A robot's upper arm swings in a fork, and this removable side of the fork carries the arm's free end and lets the cables through. Distances in mm are from the shoulder axis (x, z) and the arm's mid-plane (y): it joins the turret at y = 71.5 with M8 threads at (±96, -168) and (±71, -153), the first two with 10 mm sleeves standing 3 proud; completes the turret's ring, radius 130, from z = -206 to -130, and matches its ear, radius 86; and enters a 120 x 150 x 16 bearing lying between y = 70 and 54. Thirteen leads leave the turret at (0, -168); all but an earth lead bow outward and up, and return through the bearing in a trough that turns with the arm, 55 in outside radius and reaching out to y = 81. A cover seats at y = 97 with M4 screws at (±79, -6), (±72, -114) and (0, 79), and an M4 earth screw sits at (-42, -104). When the arm stands upright, at its zero, a 4 mm key slot in its hub lies at (86, 0). The bearing load reaches 3 kN; 400 a year, indoors.

Ring, ear and bearing spigot in one piece, with a cable room inside, call for a cored casting: A356, sand-cast, then milled and painted.

The spigot is milled to a 119.98 mm journal, so the bearing's inner ring can float. Its shoulder stops 0.3 mm short of the bearing, which sets the end play. A 112 mm bore is milled smooth for the leads, clears their trough by 1 mm and leaves a 4 mm wall. With 3 kN acting 9.5 mm from the web, that wall sees less than 1 MPa in bending.

An opening 116 mm wide joins the pocket in the ring to the space under the cover, so the cables can hang in one free bow. Behind that space an 8 mm web carries the spigot.

The inner two M8 heads sink into counterbores; the outer two sit in theirs with their outer edges up to 4 mm proud of the ring. Two bored seats take the locating sleeves, so the cheek returns to the same place after service. A 4 mm slot in the rim takes the key that sets the joint to zero.

The model, in FreeCAD:

```python
"""Shoulder cheek. Here z is measured from the floor, with the shoulder axis at z = 492, and the cheek lies at negative y."""

import math
import FreeCAD as App
import Part
from FreeCAD import Vector

SHOULDER_Z = 492
WALL, RIM, LEAD_IN = 6, 11, 0.5  # cast wall, rim under a cover, a seat's chamfer
CAST_BREAK = 0.8  # the pattern breaks a square edge by this where no chamfer mill reaches it
GAP = 1.5
COVER_SEAT = 4
GASKET_GAP = 1
ZERO_KEY = 4  # it enters a slot on each side of a joint when that axis stands at zero
RING_R = 130
RING_LOW = 286
RING_HIGH = 362
RING_ROUND = 6
EAR_R, EAR_OUT, EAR_FLARE = 86, 97, 45
DUCT_Z = 324
LOOP_HALF, LOOP_R = 58, RING_R - WALL  # the leads' bow hangs through this opening, from under the cover down into the ring
DOME_LIFT = 1.4
HUB_HALF = 70
EAR_IN = HUB_HALF + GAP
EAR = [
    (150, RING_LOW - 20, 0), (150, 326, 0), (123, 378, -EAR_FLARE), (0, SHOULDER_Z, EAR_R), (-123, 378, -EAR_FLARE),
    (-150, 326, 0), (-150, RING_LOW - 20, 0)]
DOME = [(73, RING_HIGH + DOME_LIFT + 4, 4), (0, SHOULDER_Z, EAR_R), (-73, RING_HIGH + DOME_LIFT + 4, 4)]
DOME_SCREWS = [(79, 486), (-79, 486), (72, 378), (-72, 378), (0, 571)]
BEARING_2 = (120, 150, 16)
SLEEVE = (8.4, 10, 8, 3)  # bore, outside, length, of which in the cheek
FLOAT = 0.02
END_PLAY, ABUTMENT = 0.3, {120: 2.5, 60: 1.5, 50: 1.5}  # a shoulder on the journal, so high by its bore, shuts the bearing in

Y, Z = Vector(0, 1, 0), Vector(0, 0, 1)


def tangents(circles):
    """For each circle: where the outline meets and leaves it, its heading as it arrives, and how far it turns there."""
    headings = [
        math.atan2(q[1] - p[1], q[0] - p[0]) - math.asin((q[2] - p[2]) / math.dist(p[:2], q[:2]))
        for p, q in zip(circles, [*circles[1:], circles[0]])]
    out = []
    for (a, b, r), before, after in zip(circles, [headings[-1], *headings], headings):
        if r == 0:
            turn = (after - before + math.pi) % math.tau - math.pi
        elif r > 0:
            turn = (after - before) % math.tau
        else:
            turn = -((before - after) % math.tau)
        out.append(([(a + r * math.sin(h), b - r * math.cos(h)) for h in (before, before + turn / 2, after)], before, turn))
    return out


def inset(circles, by, least=2):
    """The outline moved inward. Sharp corners stay sharp, and round ones keep the least radius."""
    out = []
    for (a, b, r), (_, heading, turn) in zip(circles, tangents(circles)):
        new = 0 if r == 0 else max(r - by, min(least, r)) if r > 0 else r - by
        shift = (new - r + by) / math.cos(turn / 2) if new != r - by else 0
        out.append((a - shift * math.sin(heading + turn / 2), b + shift * math.cos(heading + turn / 2), new))
    return out


def outline(circles, y):
    """The wire round the circles (x, z, radius), on the plane y."""
    arcs = [[Vector(a, y, b) for a, b in points] for points, _, _ in tangents(circles)]
    edges = []
    for circle, arc, following in zip(circles, arcs, [*arcs[1:], arcs[0]]):
        if circle[2]:
            edges.append(Part.Arc(*arc).toShape())
        edges.append(Part.LineSegment(arc[2], following[0]).toShape())
    return Part.Wire(edges)


def prism(circles, y0, y1):
    return Part.Face(outline(circles, y0)).extrude(Y * (y1 - y0))


def block(x0, x1, y0, y1, z0, z1):
    return Part.makeBox(x1 - x0, y1 - y0, z1 - z0, Vector(x0, y0, z0))


def turned(x, z, *points):
    """A solid of revolution about the line along Y through x, z, from its section (radius, y)."""
    section = [Vector(x + r, y, z) for r, y in points]
    return Part.Face(Part.makePolygon(section + section[:1])).revolve(Vector(x, 0, z), Y, 360)


def drill(points, d, y0, y1):
    """Round holes along Y at points (x, z)."""
    return [Part.makeCylinder(d / 2, y1 - y0, Vector(x, y0, z), Y) for x, z in points]


PITCH = {3: 0.5, 4: 0.7, 5: 0.8, 6: 1, 8: 1.25, 10: 1.5, 12: 1.75}
CLEARANCE = {2.9: 3.2, 3: 3.4, 4: 4.5, 5: 5.5, 6: 6.6, 8: 9}
HEAD = {2.9: 5.5, 3: 5.5, 4: 7, 5: 8.5, 6: 10, 8: 13}

RING_OUTER = [(96, 324), (-96, 324)]
RING_INNER = [(71, 339), (-71, 339)]
EARTH_TURRET = [(-42, 388)]
SPIGOT_BORE, SPIGOT_END, SPIGOT_SHOULDER = 112, BEARING_2[2] - HUB_HALF, -HUB_HALF - END_PLAY


def shoulder_skin():
    """The turret with both ears, before the slot for the arm."""
    narrow = inset(EAR, 1.3)
    skin = Part.makeLoft(
        [outline(narrow, -140), outline(EAR, -EAR_IN), outline(EAR, EAR_IN), outline(narrow, 140)], True, True)
    skin = skin.common(Part.makeCylinder(RING_R, 600 - RING_LOW, Vector(0, 0, RING_LOW)))
    # the ring's upper edge is rounded
    upper = []
    for e in skin.Edges:
        middle = e.valueAt((e.FirstParameter + e.LastParameter) / 2)
        if abs(math.hypot(middle.x, middle.y) - RING_R) < 0.01 and e.BoundBox.ZMin > RING_LOW + 20:
            upper.append(e)
    skin = skin.makeFillet(RING_ROUND, upper)
    # a ledge on the cheek's side, with its edge broken
    brim = RING_R - CAST_BREAK
    section = [
        Vector(brim + 5, 0, RING_HIGH - 5), Vector(brim + 5, 0, RING_HIGH + 5), Vector(brim - 5, 0, RING_HIGH + 5)]
    bevel = Part.Face(Part.makePolygon(section + section[:1])).revolve(Vector(0, 0, 0), Z, 360)
    beside = block(-140, 140, -150, -EAR_OUT, RING_HIGH, 600)
    lower = block(-140, 140, -150, -EAR_OUT, RING_HIGH - 10, 590)
    return skin.cut(beside).cut(bevel.common(lower))


def shoulder_cheek_skin():
    skin = shoulder_skin().cut(block(-140, 140, -EAR_IN, 150, 250, 600))
    r, step = (BEARING_2[0] - FLOAT) / 2, ABUTMENT[BEARING_2[0]]
    spigot = turned(
        0, SHOULDER_Z, (0, -EAR_IN - 1), (r + step, -EAR_IN - 1), (r + step, SPIGOT_SHOULDER), (r, SPIGOT_SHOULDER),
        (r, SPIGOT_END - LEAD_IN), (r - LEAD_IN, SPIGOT_END), (0, SPIGOT_END))
    return skin.fuse(spigot).removeSplitter()


def shoulder_cheek_room():
    floor = -EAR_IN - 8
    # the room of the leads' bow: a pocket in the ring, open to that under the cover
    pocket = block(-LOOP_HALF, LOOP_HALF, -140, -EAR_IN + 10, RING_LOW + 9, RING_HIGH - 9)
    pocket = pocket.makeFillet(8, [e for e in pocket.Edges if e.BoundBox.YLength > 1])
    way = block(-LOOP_HALF, LOOP_HALF, -140, floor, DUCT_Z, RING_HIGH + 22)
    way = way.makeFillet(3, [
        e for e in way.Edges
        if abs(e.CenterOfMass.y - floor) < 0.01 and abs(e.CenterOfMass.x) > LOOP_HALF - 0.01])
    bow = pocket.fuse(way).common(Part.makeCylinder(LOOP_R, 120, Vector(0, 0, 280)))
    dome = prism(inset(DOME, RIM + 1, 8), -EAR_OUT - 12, floor)
    dome = dome.makeFillet(3, [e for e in dome.Edges if e.BoundBox.YMin > floor - 0.1])
    return bow.fuse(dome).removeSplitter()


def shoulder_cheek_holes():
    # harness way
    holes = drill([(0, SHOULDER_Z)], SPIGOT_BORE, -EAR_IN - 8, SPIGOT_END)

    # ring screws, with their heads sunk
    head = math.ceil(HEAD[8] + 0.5)
    holes += drill(RING_OUTER, head, -79 - 20, -79)
    holes += drill(RING_INNER, head, -90 - 26, -90)
    holes += drill(RING_OUTER, CLEARANCE[8], -79, -EAR_IN)
    holes += drill(RING_INNER, CLEARANCE[8], -90, -EAR_IN)

    # locating sleeves round the outer ring screws
    r, end = SLEEVE[1] / 2, -EAR_IN - SLEEVE[3] - 0.5
    for x, z in RING_OUTER:
        holes.append(turned(
            x, z, (0, -EAR_IN), (r + LEAD_IN, -EAR_IN), (r, -EAR_IN - LEAD_IN), (r, end), (0, end)))

    # dome screws: the drill goes deeper than the tap
    depth = math.ceil(12 - COVER_SEAT - GASKET_GAP + 1.5 * PITCH[4])
    drilled = depth + 2 * PITCH[4] + 0.5
    pilot = 2 - PITCH[4] / 2
    point = pilot * math.tan(math.radians(20))
    for x, z in DOME_SCREWS:
        holes.append(turned(
            x, z, (0, -EAR_OUT), (2, -EAR_OUT), (2, -EAR_OUT + depth), (pilot, -EAR_OUT + depth),
            (pilot, -EAR_OUT + drilled), (0, -EAR_OUT + drilled + point)))

    # clip seat and thread of the turret earth screw
    holes += drill(EARTH_TURRET, 16, -EAR_IN - 9, -EAR_IN - 5.5)
    holes += drill(EARTH_TURRET, 4, -EAR_IN - 5.5, -EAR_IN)

    # zero slot, 5 mm into the rim of the joint's face
    r = ZERO_KEY / 2
    holes.append(prism([(EAR_R + 5, SHOULDER_Z, r), (EAR_R - 3, SHOULDER_Z, r)], -EAR_IN - 5, -EAR_IN))
    return holes


skin = shoulder_cheek_skin()
room = shoulder_cheek_room()
holes = shoulder_cheek_holes()

piece = skin.cut(room)
for hole in holes:
    piece = piece.cut(hole)

result = piece.removeSplitter()
Part.show(result)
```
